Two facing walls form the skeleton of a toy robot, and this is the left one, between z = 12.6 and 14 mm from the middle plane; x runs to the tail and y up from midway between the axles. Outside, it holds six 2 mm gear pins, loaded with up to about 30 N, at (-44.8, 16.5), (-32.5, 14.3), (-20, 14.3), (-20, 0), (0, 0) and (20, 0), and guides 7 mm axle heads at (±40, 0); a gear cover joins it at (-48.5, -19.7), (16, 16.3) and (15, -15.5). Inside, it locates one motor by a 6.1 mm boss at (-55.6, 22.7) and another by a 10 mm boss at (-52.1, 6.4), carries a battery box by lugs of 6 × 1.4 mm at (-28.1, -14.5) and (31.8, -10.9), tilted 3.4°, and meets the other wall at (-30, -7), (3, 21), (42, 16) and (30, -5.5). Its front edge, from (-77, 21.6) to (-71, -14.9), backs the control board. A post at (-71.2, -1.5) props the rim of a side dish, which lies 23.5 mm from the middle plane and overhangs the gear cover, and a 4.3 mm screw post of the body shell passes through the wall at (-9, 23.5).

Gear centres are only as good as the wall that holds the pins, so all seats are in one piece. It is an ABS plate 1.4 mm thick, moulded in an open-and-shut mould parted at the plate.

A plate so thin would flex under the pins. Ribs 1.1 mm thick and 4 mm high join the four posts that meet those of the opposite wall.

Each pin stands 3.8 to 6.5 mm deep in a boss. Only the last 2.9 mm is a straight press seat of 1.97 mm; the rest is drafted and guides the pin in. Two bosses are slimmed to 3.8 mm, because a neighbouring wheel's teeth pass them.

The axle heads turn in 7.2 mm sockets. The motors' bosses sit in holes of 6.2 and 10.2 mm, and a rib against a flat of the first motor keeps it from turning. The battery box's lugs reach into two slots, so it needs no screws.

The part in CadQuery (millimetres):

```python
"""Left frame."""

import math
import cadquery as cq

AXLES = {"front": -40, "rear": 40}
WALL = 1.5
DRAFT = 1
CORE_DRAFT = 0.7  # on posts and bores
WINDOW_DRAFT = 3  # on the edges of hidden openings
PLAY, FIT = 0.1, 0.15  # clearances: the least, and that of pegs, keys, slots and the ends of gears
SCREW_D = 2
PILOT_D, BOSS_D = 1.6, 4
SPIGOT = 1.2
HULL = [(-92, (20.6, 36.4), (26.4, 27.4), (25.2, -19.5), (22.6, -28.6), 3.8),
        (-50, (21, 34.1), (29.8, 24.3), (28, -17.5), (22, -28.6), 2.4),
        (15, (19.4, 27.5), (29, 18.8), (27, -14.3), (19, -26.3), 1.8),
        (76, (15.4, 18.9), (25, 11.1), (23, -9.2), (15.7, -19.8), 1.3)]
ROOF_CROWN, BELLY_CROWN, ROOF_BULGE, CHAMFER_BULGE = 0.9, 0.45, 0.12, 0.35
NOSE_X = -85.2
NOSE_LEAN = 9.2
SHELL_SCREWS = [(60.5, 15.2), (58, -14), (-9, 23.5), (-70.6, -22.3)]
BOARD_Z = -10
BOARD_T = 1.6
CASE_INSET, CASE_X = WALL + 0.25, (-66.7, 54.3)
FRAME_IN, FRAME_OUT = 12.6, 14
DISH_SEAT = 23.5
DISH_PROP, DISH_PROP_D = (-71.2, -1.5), 2.6  # under the rim where it overhangs the case
LOW_BOSS = (-48.5, -19.7)
CASE_SCREWS = [(LOW_BOSS, 22), ((16, 16.3), 20), ((15, -15.5), 19)]  # place and parting
FRAME_SCREWS = [(-30, -7), (3, 21), (42, 16), (30, -5.5)]
FRAME_RIB, FRAME_STAYS = (1.1, 4), [(3, 25.6), (42, 20.8)]  # thickness and height; where the upper posts' ribs end under the roof
FINE, COARSE = 0.5, 0.8  # modules
PINION, WHEEL, ROW = 10, 40, 25  # teeth
SHIFT = 0.4
WHEEL_FORM = (-SHIFT, 1.1, 1.25)
MOTOR_PINION_FORM = (0.3, 0.7, 1.35)  # smaller than the motor's front boss, so that it passes that boss's hole in the frame
GEAR_Z, GEAR_GAP, GEAR_FACE, FINAL_FACE, GEAR_H = 15.4, 0.6, 1.3, 2, 5  # the first wheel passes over the other motor's rear boss
GEAR_STEP = GEAR_FACE + GEAR_GAP
ROW_Z, ROW_FACE, ROW_STEP = GEAR_Z + 2 * GEAR_STEP + FINAL_FACE + GEAR_GAP, 3.2, 0.7  # each idler lies a step further in, as the body narrows
PIN_L = 12
PIN_PROUD = 2.2
PIN_SEAT_D, PIN_GRIP = 1.97, 2.9
SLIM_BOSS_D = 3.8
MOTOR_FLATS = 15.1
MOTOR_BOSS_D = 6.1
MOTOR_REAR_D = 10


def toward(start, distance, angle):
    return start[0] + distance * math.cos(math.radians(angle)), start[1] + distance * math.sin(math.radians(angle))


IDLERS = [(k * COARSE * ROW, 0) for k in (-1, 0, 1)]
FINE_CENTRES = FINE * (PINION + WHEEL) / 2
MOTOR_CENTRES = FINE_CENTRES + FINE * (MOTOR_PINION_FORM[0] + WHEEL_FORM[0])
THIRD = toward(IDLERS[0], COARSE * ((PINION + ROW) / 2 + SHIFT), 90)
SECOND = toward(THIRD, FINE_CENTRES, 180)
FIRST = toward(SECOND, FINE_CENTRES, 170)
MOTORS = {1: toward(FIRST, MOTOR_CENTRES, 150), -1: toward(FIRST, MOTOR_CENTRES, 234)}  # left above, right below
SPANS = [*[(GEAR_Z + k * GEAR_STEP, GEAR_Z + k * GEAR_STEP + GEAR_H) for k in range(2)], (GEAR_Z + 2 * GEAR_STEP, ROW_Z + ROW_FACE + PLAY),
         *[(ROW_Z - k * ROW_STEP, ROW_Z - k * ROW_STEP + ROW_FACE) for k in range(len(IDLERS))]]  # where each gear begins and ends
PINS = [(at, top + PIN_PROUD - PIN_L) for at, (_, top) in zip((FIRST, SECOND, THIRD, *IDLERS), SPANS)]  # place and foot
END_PLAY = (0.2, 0.3)  # inward and outward
AXLE_HEAD_D = 7
AXLE_HEAD_H = 2.4
AXLE_Z = 13.9
BOX_AT = (4.5, -24.25)
BOX_SLOPE = 3.4
BOX_WALL = 1.4
CELL_L = 44.5
CONTACT_T = 0.4
PIP_H = 0.7
CELL_SPRING_L = 5
CONTACT_X = CELL_L + (CELL_SPRING_L + PIP_H) / 2  # two cells lie end to end in each of two channels
BAY = (2 * (CONTACT_X + CONTACT_T), 21.9, 11)
LUGS, LUG_L = (-32, 28), 6


def inset(points, by):
    """A closed outline moved inward."""
    turn = math.copysign(1, sum(a[0] * b[1] - a[1] * b[0] for a, b in zip(points, points[1:] + points[:1])))
    out = []
    for a, b, c in zip(points[-1:] + points[:-1], points, points[1:] + points[:1]):
        m, n = (cq.Vector(p[1] - q[1], q[0] - p[0]).normalized() * turn for p, q in ((a, b), (b, c)))
        out.append((cq.Vector(*b) + (m + n) * (by / (1 + m.dot(n)))).toTuple()[:2])
    return out


def outline(points, z=0):
    return cq.Wire.makePolygon([cq.Vector(x, y, z) for x, y in points], close=True)


def rise(height, angle):
    return abs(height) * math.tan(math.radians(angle))


def drafted(points, z0, z1, draft=DRAFT):
    """An outline at z0, drawn to z1 with draft."""
    ends = [outline(points, z0), outline(inset(points, rise(z1 - z0, draft)), z1)]
    return cq.Workplane(obj=cq.Solid.makeLoft(ends, True))


def turned(profile, at=(0, 0)):
    """A profile of (radius, z), revolved about an upright axis."""
    return cq.Workplane("XZ", origin=(*at, 0)).polyline(profile).close().revolve(360, (0, 0, 0), (0, 1, 0))


def post(at, d, root, tip, draft=CORE_DRAFT):
    """A round post, or the pin that cores a hole; d is at its tip."""
    return turned([(0, root), (d / 2 + rise(tip - root, draft), root), (d / 2, tip), (0, tip)], at)


def hole(at, d, mouth, floor, lead_in=0.3, draft=CORE_DRAFT):
    """A cored hole with a lead-in; d is at its mouth."""
    way = math.copysign(1, floor - mouth)
    return turned([(0, mouth), (d / 2 + lead_in, mouth), (d / 2, mouth + way * lead_in), (d / 2 - rise(floor - mouth - way * lead_in, draft), floor), (0, floor)], at)


def rectangle(x0, x1, y0, y1):
    return [(x0, y0), (x1, y0), (x1, y1), (x0, y1)]


def strip(a, b, width):
    across = cq.Vector(a[1] - b[1], b[0] - a[0]).normalized() * (width / 2)
    return [(cq.Vector(*end) + across * side).toTuple()[:2] for end, side in ((a, -1), (b, -1), (b, 1), (a, 1))]


FACE_PLANE = cq.Plane((NOSE_X, 0, 0), (0, 0, 1), (-math.cos(math.radians(NOSE_LEAN)), -math.sin(math.radians(NOSE_LEAN)), 0))
BOX_PLANE = cq.Plane((*BOX_AT, 0), (*toward((0, 0), 1, BOX_SLOPE), 0), (*toward((0, 0), 1, 90 + BOX_SLOPE), 0))


def in_side_view(plane, points):
    """Points (along, out) of the face's or the box's plane as (x, y) of the side view."""
    along = plane.yDir if plane is FACE_PLANE else plane.xDir
    return [(plane.origin + along * a + plane.zDir * b).toTuple()[:2] for a, b in points]


def trunk(wall):
    """The body's half, lofted through its eight-sided sections and set in by a wall."""
    sections = []
    for x, roof, shoulder, hip, belly, bulge in HULL:
        corners = inset([(-4, roof[1] + ROOF_CROWN * 1.1), roof, shoulder, hip, belly, (-4, belly[1] - BELLY_CROWN * 1.2)], wall)
        top, roof, shoulder, hip, belly, bottom = [(y, z) for z, y in corners]
        sections.append(
            cq.Workplane("YZ", origin=(x, 0, 0))
            .moveTo(*top)
            .sagittaArc(roof, -ROOF_BULGE)
            .sagittaArc(shoulder, -CHAMFER_BULGE)
            .sagittaArc(hip, -bulge)
            .lineTo(*belly)
            .lineTo(*bottom)
            .close()
            .val()
        )
    return cq.Workplane(obj=cq.Solid.makeLoft(sections))


BOX = tuple(size + count * BOX_WALL for size, count in zip(BAY, (2, 2, 1)))


def frame():
    """The inner wall of one side: it carries the gear pins and axles, and with its twin the motors and the battery box."""
    plate = trunk(CASE_INSET).intersect(drafted(rectangle(*CASE_X, -40, 40), FRAME_IN, FRAME_OUT))
    back = BOARD_Z - BOARD_T
    plate = plate.union(drafted([*in_side_view(FACE_PLANE, [(20, back), (-17, back)]), (CASE_X[0] + 1, -16), (CASE_X[0] + 1, 27)], FRAME_IN, FRAME_OUT, 0))  # backs the board
    thick, high = FRAME_RIB
    for ends in [*zip(FRAME_SCREWS, FRAME_SCREWS[1:] + FRAME_SCREWS[:1]), *zip(FRAME_SCREWS[1:3], FRAME_STAYS)]:  # ribs join the posts inside,
        plate = plate.union(drafted(strip(*ends, thick), FRAME_IN - high, FRAME_IN, -0.5))
    for ends in ((CASE_SCREWS[0][0], FRAME_SCREWS[0]), (CASE_SCREWS[2][0], FRAME_SCREWS[3])):  # and tie the case's lower screws to them outside
        plate = plate.union(drafted(strip(*ends, thick), FRAME_OUT + high, FRAME_OUT, -0.5))
    for (at, foot), (low, _) in zip(PINS, SPANS):
        plate = plate.union(post(at, SLIM_BOSS_D if at in (SECOND, THIRD) else BOSS_D, FRAME_OUT, low - FIT))  # a wheel's teeth pass the slim ones
        if foot - 1 < FRAME_IN:
            plate = plate.union(post(at, BOSS_D, FRAME_IN, foot - 1))
        plate = plate.cut(hole(at, PIN_SEAT_D + 2 * rise(low - FIT - 0.3 - foot - PIN_GRIP, CORE_DRAFT), low - FIT, foot + PIN_GRIP))
        plate = plate.cut(post(at, PIN_SEAT_D, foot + PIN_GRIP, foot, 0))
    for x in AXLES.values():
        plate = plate.union(post((x, 0), AXLE_HEAD_D + 2.8, FRAME_OUT, AXLE_Z + AXLE_HEAD_H + 0.3))
        plate = plate.cut(hole((x, 0), AXLE_HEAD_D + 2 * PLAY, AXLE_Z + AXLE_HEAD_H + 0.3, AXLE_Z - END_PLAY[0]))
    for at, parting in CASE_SCREWS:
        plate = plate.union(post(at, BOSS_D, FRAME_OUT, parting + SPIGOT))
        plate = plate.cut(hole(at, PILOT_D, parting + SPIGOT, FRAME_OUT + 0.4))
    for at in FRAME_SCREWS:
        plate = plate.union(post(at, BOSS_D, FRAME_IN, -SPIGOT))
        plate = plate.cut(hole(at, PILOT_D, -SPIGOT, 6))
        plate = plate.cut(post(at, SCREW_D - 0.2, FRAME_OUT + high, 6 + WALL))
    plate = plate.cut(hole(MOTORS[1], MOTOR_BOSS_D + PLAY, FRAME_IN, FRAME_OUT))  # the front boss of this side's 130 motor,
    plate = plate.cut(hole(MOTORS[-1], MOTOR_REAR_D + 2 * PLAY, FRAME_IN, FRAME_OUT))  # and the end cap of the other
    x, y = MOTORS[1]
    near = y + MOTOR_FLATS / 2 + PLAY
    plate = plate.union(drafted(rectangle(x - 6, x + 6, near, near + 1.2), FRAME_IN, FRAME_IN - 3, 0))  # a rib on the motor's flat keeps it from turning
    plate = plate.union(post(DISH_PROP, DISH_PROP_D, FRAME_OUT, DISH_SEAT - PLAY))
    for x in LUGS:  # slots that carry the battery box
        slot = inset(rectangle(x - LUG_L / 2, x + LUG_L / 2, BAY[2], BOX[2]), -FIT)
        plate = plate.cut(drafted(in_side_view(BOX_PLANE, slot), FRAME_OUT, FRAME_IN, -3))
    return plate.cut(post(SHELL_SCREWS[2], BOSS_D + 0.8, 34, FRAME_IN - 0.1, WINDOW_DRAFT))


result = frame()
```
